A 3 mm plastic service door on an analyzer must tell a reed switch that it is closed. This part, fixed behind the door, carries the magnet. Datum: the door's back face; x from the unit's middle, z from the bench.

- The door has two 3.4 mm holes at x = -150 and -30, z = 249, for M3 screws from the front.
- The magnet, a disc 6 mm in diameter and 3 mm thick, is glued on the rear with its centre at x = -206, z = 249.
- The switch's case begins 6.8 mm behind the door; keep at least 1 mm from the magnet.
- Behind the door lies a sheet with an opening from x = -224 to 96, reaching up to z = 256.5. The part must enter it freely.
- Staff take the door off and put it back daily.
- 300 a year.

The magnet belongs 56 mm outside the nearer screw, so the part is a plain strip, 190 x 10 mm, reaching from x = -213 to -23. It clears the opening's left edge by 11 mm and its top by 2.5 mm.

I cut it by laser from 1.9 mm DC01 steel. With the 3 mm magnet it stands 4.9 mm behind the door, leaving 1.9 mm to the switch. Steel also holds the magnet in place while the glue sets.

Two M3 threads in the strip take the door's screws, so no loose nuts are needed behind it. The door then comes off with strip and magnet as one piece. Zinc plating protects the strip, and the corners have 2 mm radii because hands meet it every day.

The model, in build123d:

```python
"""Door strip, drawn flat: x from the unit's middle, y is the height above the bench (the brief's z).
The door's back face is z = 0, and the strip lies behind it, toward -z."""

import math
from build123d import *

FRAME_T = 1.9
M3 = 3
DOOR_SCREWS = [(-150, 249), (-30, 249)]
DOOR_STRIP = ((-213, -23), (244, 254))


def outline(points, radius=0):
    """A polygon, its corners rounded by their third number or by radius."""
    with BuildSketch() as shape:
        with BuildLine():
            Polyline(*[p[:2] for p in points], close=True)
        make_face()
        for p in points:
            if r := p[2] if len(p) > 2 else radius:
                fillet(shape.vertices().sort_by_distance((p[0], p[1], 0))[0], r)
    face = shape.sketch.face()
    return face if face.normal_at().Z > 0 else -face


def panel(xs, ys, radius=0):
    return outline(corners(xs, ys), radius)


def slab(face, plane, amount, mode=Mode.ADD, taper=0):
    """Extrudes a sketch from a plane into the part that is being built."""
    extrude(plane * face, amount=abs(amount), dir=plane.z_dir * math.copysign(1, amount), mode=mode, taper=taper)


def corners(xs, ys):
    return [(xs[0], ys[0]), (xs[1], ys[0]), (xs[1], ys[1]), (xs[0], ys[1])]


def holes(plane, points, d, depth=20, sink=0):
    """Holes that enter at a plane, against its normal."""
    with Locations(*[plane.location * Pos(*p) for p in points]):
        CounterSinkHole(d / 2, sink / 2, depth, 90) if sink else Hole(d / 2, depth)


with BuildPart() as strip:
    slab(panel(*DOOR_STRIP, 2), Plane.XY, -FRAME_T)
    holes(Plane.XY, DOOR_SCREWS, M3)

result = strip.part
```
